A robot's arm is a soft hose, 30 mm outside and 25 inside, bowed between two holders. This is the upper holder, on the flat flank of the chest. 4 a year.

Positions are (up the flank from the waist, out from its outer face), in mm, in the arm's middle plane.

- The hose's end face is centred at (213, 20). From there the hose runs down and outward, at 49.4 degrees to the flank.
- A plug closes the hose; its rim, 29 mm across, adds 2 mm beyond the end. Two thin lamp wires leave its middle and enter the flank through a 14 mm hole at (227, 0).
- Hose and plug have a 4.5 mm cross hole, 10 mm from the end, in the middle plane.
- M4 × 12 screws come through the 3 mm flank at 205 up, 48 mm either side of the middle plane.
- A child pulls down on the hose with 60 N.

The box is a hollow wedge, 110 mm wide, 136 mm along the flank and 60 mm out at its ridge. Its lower face is nearly square to the hose, so the hose enters cleanly. The walls are 2 mm and the side toward the flank is open, which leaves room for the wires and a screwdriver.

A slanting socket inside a hollow wedge would need support in most printing. Nylon powder supports it as it builds, and PA12 is tough enough for children.

The socket is 30.3 mm across and its wall 1.85 mm, with 10 mm bosses where the screw crosses. A 4.2 mm tapping screw, driven from the open side, crosses socket, hose and plug. It cuts its thread in the near wall and rests in the far one. The bosses hold 7.9 mm of the screw in the near wall and, without its point, about 3 mm in the far one. At 60 N, half on each, they see about 0.9 and 2.4 MPa under it. A 10 mm hole in the socket's floor passes the wires. Two posts hold M4 inserts for the flank's screws.

The part in FreeCAD (millimetres):

```python
"""Shoulder box."""

import math
import FreeCAD as App
import Part
from FreeCAD import Vector

SIDES = (-1, 1)  # the flank's two screws, either side of the arm's middle plane
SKIN = 3
M4_CLEAR = 4.5
INSERT_HOLE = 5
INSERT_DEEP = 10
NECK_Z = 969
WAIST = (98, 707)
TIP = (247, NECK_Z - SKIN)
HOSE_D = 30
HOSE_R = 720
HOSE_APEX = (272, 615)
HOSE_UP = 19.5
HOSE_END = 28
WEDGE_W, WEDGE_WALL, WEDGE_SCREWS = 110, 2, 96
BOX = dict(edge=(WAIST, TIP), root=(835, 953), corner=(256, 861), hose=HOSE_UP, screw_z=885, lead_z=904)
PLUG_RIM = 2
HOSE_PLAY = 0.3
PIN_L = 45
PIN_PILOT = 3.3
PIN_Z = 10
PIN_SEAT = 23


def sin(angle):
    return math.sin(math.radians(angle))


def cos(angle):
    return math.cos(math.radians(angle))


def at(point, z, x):
    return App.Placement(point, App.Rotation(x, z.cross(x), z, "ZXY"))


def on_edge(side, edge, along, y=0, out=0):
    """A place on a flank of the body: z points out of it and x up its slope."""
    (x0, z0), (x1, z1) = edge
    way = Vector(side * (x1 - x0), 0, z1 - z0).normalize()
    normal = Vector(side * way.z, 0, -side * way.x)
    return at(Vector(side * x0, y, z0) + way * along + normal * out, normal, way)


def up_to(edge, z):
    """How far along a flank the height z lies."""
    return math.dist(*edge) * (z - edge[0][1]) / (edge[1][1] - edge[0][1])


def hose_end(angle, further=0):
    """Where the right hose ends in its socket: z points along the hose, out of the socket."""
    inward = Vector(-sin(angle), 0, cos(angle)) * math.copysign(1, angle)
    mouth = Vector(HOSE_APEX[0] - HOSE_R * (1 - cos(angle)), 0, HOSE_APEX[1] + HOSE_R * sin(angle))
    return at(mouth + inward * (HOSE_END + further), inward * -1, Vector(0, 1, 0))


def hose_pin(angle):
    """Under the head of the screw that crosses that end: z points toward the torso."""
    toward = Vector(-cos(angle), 0, -sin(angle))
    return at(hose_end(angle, -PIN_Z).Base + toward * PIN_SEAT, toward, Vector(0, 1, 0))


def cylinder(place, radius, start, height):
    """A cylinder along the z axis of a place, from the height start upward."""
    base = place.multVec(Vector(0, 0, start))
    return Part.makeCylinder(radius, height, base, place.Rotation.multVec(Vector(0, 0, 1)))


def prism(points, width):
    """A profile in the XZ plane, extruded to both sides of it."""
    points = [p - Vector(0, width / 2, 0) for p in points]
    return Part.Face(Part.makePolygon(points + points[:1])).extrude(Vector(0, width, 0))


def inset(triangle, wall):
    """The triangle with its sides moved inward: it shrinks toward the centre of its incircle."""
    a, b, c = triangle
    la, lb, lc = (b - c).Length, (c - a).Length, (a - b).Length
    around = la + lb + lc
    centre = (a * la + b * lb + c * lc) * (1 / around)
    radius = (b - a).cross(c - a).Length / around
    return [centre + (p - centre) * (1 - wall / radius) for p in triangle]


def wedge_shell(edge, root, corner, hose, screw_z, lead_z):
    """A hollow wedge, open toward the torso's flank on z = 0, with a socket for the hose."""
    from_body = on_edge(1, edge, 0).inverse()
    apex = from_body.multVec(Vector(corner[0], 0, corner[1]))
    floor, pin = from_body * hose_end(hose, PLUG_RIM), from_body * hose_pin(hose)
    screws = [Vector(up_to(edge, screw_z), s * WEDGE_SCREWS / 2, 0) for s in SIDES]

    section = [Vector(up_to(edge, root[0]), 0, 0), Vector(up_to(edge, root[1]), 0, 0), Vector(apex.x, 0, apex.z)]
    outside = prism(section, WEDGE_W)

    low, high, top = inset(section, WEDGE_WALL)
    below = Vector(0, 0, -2 * WEDGE_WALL)
    room = prism([low + below, high + below, high, top, low], WEDGE_W - 2 * WEDGE_WALL)
    room = room.cut(cylinder(floor, HOSE_D / 2 + WEDGE_WALL, -WEDGE_WALL, 2 * HOSE_END))
    room = room.cut(cylinder(pin, 5, -(PIN_L + 3), PIN_L + 3))
    for screw in screws:
        room = room.cut(Part.makeBox(12, 12, 200, screw - Vector(6, 6, 100)))

    wedge = outside.cut(room)
    wedge = wedge.cut(cylinder(floor, (HOSE_D + HOSE_PLAY) / 2, 0, 3 * HOSE_END))
    wedge = wedge.cut(cylinder(floor, 5, -2 * WEDGE_WALL, 2 * WEDGE_WALL))  # the lamp's lead
    # the screw cuts its thread in the near wall, and its tip lies in the far one
    wedge = wedge.cut(cylinder(pin, PIN_PILOT / 2, -PIN_SEAT, PIN_SEAT))
    wedge = wedge.cut(cylinder(pin, M4_CLEAR / 2, -(PIN_L + 0.7), PIN_L - PIN_SEAT + 0.7))
    for screw in screws:
        wedge = wedge.cut(Part.makeCylinder(INSERT_HOLE / 2, INSERT_DEEP, screw))
    return wedge.removeSplitter()


result = wedge_shell(**BOX)
Part.show(result)
```
